Design the piece that carries a delta robot's upper arm on its gearbox shaft. Datum: the shoulder axis, and the arm's middle plane square to it.

- Shaft: 32 mm, with its shoulder 39 mm from the plane on the drive side and its end 31 mm beyond it. A 10 mm wide key stands 3 mm out and only sets the angle.
- Torque, 418 N m both ways, goes through a bought locking assembly, 32 × 60 × 30 mm, flush with the shaft's end. It presses outward with 56 MPa and needs 0.5 mm more depth while loose.
- Arm: a carbon tube, 64 mm outside with a 2 mm wall, its axis in the middle plane and crossing the shoulder axis. It starts 52 mm out and bends with up to 308 N m.
- The drive's fixed face lies 42 mm from the plane.
- A 9 mm wide gauge on that face, square to the arm and on the platform's side of the shaft, must find the arm's level position.
- 300 a year; no casting patterns.

The locking assembly decides the barrel. Its 56 MPa in a 60 mm bore with an 84 mm outside gives 56 × (42² + 30²) / (42² - 30²) = 173 MPa of hoop stress, or 207 combined with the pressure. 6061-T6 stands that, so the wall is 12 mm.

The 60 mm seat is 35 mm deep. Behind it a 32 mm bore guides the shaft for 39.5 mm, with the keyway. The keyway doesn't cut the locking seat.

The tube sits 64 mm deep in a 69 mm collar with a 0.2 mm glue gap on the diameter. Six rows of three rivets back up the glue, each on a small milled flat. An 8 mm blend joins collar and barrel.

Without patterns the hub is milled from billet. It ends 3 mm short of the drive's face, and a 9 mm notch in its rim takes the gauge.

The part in build123d (millimetres):

```python
"""Shoulder hub. z = 0 is the arm's middle plane; the collar points to -x, the drive lies toward +z and the platform toward +y."""

from build123d import *

LEAD_IN = 0.5
BOND = 0.2                      # glue gap, on the diameter
ZERO_SLOT_W, ZERO_SLOT_DEPTH = 9, 2
SHAFT_D = 32
SHAFT_L = 70
KEY_W = 10
KEYWAY_TO = 19.3
HUB_D, HUB_HALF, HUB_OUTER, HUB_BLEND = 84, 39, -35.5, 8
HUB_NOTCH_AT = 36               # centre of the round inner end of the zeroing gauge's notch, which runs out through the rim
LOCK_D = 60
LOCK_L = 30
LOCK_DRAW = 0.5                 # each cone's way from loose to tight
COLLAR_D, HUB_COLLAR_END = 69, 116
TUBE_D, TUBE_WALL, TUBE_START = 64, 2, 52
HOLLOW_D = 56
HUB_HOLLOW_END = 44
RIVET_HOLE = 4.1
RIVET_PITCH = 21
RIVET_EDGE = 11
RIVET_FLAT = 9
RIVET_FLAT_R = 2
RIVET_SINK = 0.8
HUB_ROWS = range(0, 360, 60)
LOCK_AT = HUB_HALF - SHAFT_L
LOCK_SEAT = LOCK_AT + LOCK_L + LOCK_DRAW
HUB_RIVETS = [HUB_COLLAR_END - RIVET_EDGE - RIVET_PITCH * i for i in range(3)]
UP = (Align.CENTER, Align.CENTER, Align.MIN)
DOWN = (Align.CENTER, Align.CENTER, Align.MAX)


def half_section(*points):
    """Half the section of a round piece, as (radius, z), to revolve about Z."""
    with BuildSketch(Plane.XZ) as section:
        Polygon(*points, align=None)
    return section.sketch


def bored(d, depth, both_ends=False):
    """The room of a bore that goes down from z = 0, with a lead-in at its mouth."""
    r = d / 2
    far = [(r, LEAD_IN - depth), (r + LEAD_IN, -depth)] if both_ends else [(r, -depth)]
    with BuildPart() as hole:
        revolve(half_section((0, 0), (r + LEAD_IN, 0), (r, -LEAD_IN), *far, (0, -depth)), Axis.Z)
    return hole.part


def rivet_seat():
    """The room of a rivet's square seat, whose floor is z = 0, and of its hole."""
    with BuildPart() as seat:
        with BuildSketch():
            RectangleRounded(RIVET_FLAT, RIVET_FLAT, RIVET_FLAT_R)
        extrude(amount=2 * RIVET_SINK)
        Cylinder(RIVET_HOLE / 2, 2 * TUBE_WALL, align=DOWN)
    return seat.part


def on_collar(x, row, radius):
    """A place on a collar that lies along X: Z points outward, row degrees from Y."""
    return Pos(x, 0, 0) * Rot(row - 90, 0, 0) * Pos(0, 0, radius)


FLIP = Rot(180, 0, 0)
HUB_RIVET_PLACES = [on_collar(-x, row, COLLAR_D / 2 - RIVET_SINK) for row in HUB_ROWS for x in HUB_RIVETS]


def hub_outside():
    """Barrel and collar, blended into each other."""
    with BuildPart() as hub:
        Cylinder(HUB_D / 2, HUB_D + 4 * HUB_BLEND)
        with BuildSketch(Plane.YZ):
            Circle(COLLAR_D / 2)
        extrude(amount=-HUB_COLLAR_END)
        fillet(hub.edges().filter_by(GeomType.BSPLINE), HUB_BLEND)
        with Locations((0, 0, HUB_OUTER)):
            Box(4 * HUB_COLLAR_END, 2 * HUB_D, HUB_HALF - HUB_OUTER, align=UP, mode=Mode.INTERSECT)
    return hub.part


length = HUB_HALF - HUB_OUTER
with BuildPart() as hub:
    add(hub_outside())
    # Shaft seat with its keyway, and the seat of the locking rings
    with Locations((0, 0, HUB_HALF)):
        add(bored(SHAFT_D, length), mode=Mode.SUBTRACT)
    with Locations((0, -KEYWAY_TO / 2, 0)):
        Box(KEY_W, KEYWAY_TO, 2 * HUB_HALF, mode=Mode.SUBTRACT)
    with Locations(Pos(0, 0, HUB_OUTER) * FLIP):
        add(bored(LOCK_D, LOCK_SEAT - HUB_OUTER), mode=Mode.SUBTRACT)
    with BuildSketch(Plane.XY.offset(HUB_HALF)):
        SlotCenterPoint((0, HUB_D / 2), (0, HUB_NOTCH_AT), ZERO_SLOT_W)
    extrude(amount=-ZERO_SLOT_DEPTH, mode=Mode.SUBTRACT)
    # Tube seat, and the hollow behind it
    with Locations(Pos(-HUB_COLLAR_END, 0, 0) * Rot(0, -90, 0)):
        add(bored(TUBE_D + BOND, HUB_COLLAR_END - TUBE_START), mode=Mode.SUBTRACT)
        Cylinder(HOLLOW_D / 2, HUB_COLLAR_END - HUB_HOLLOW_END, align=DOWN, mode=Mode.SUBTRACT)
    with Locations(HUB_RIVET_PLACES):
        add(rivet_seat(), mode=Mode.SUBTRACT)

result = hub.part
```
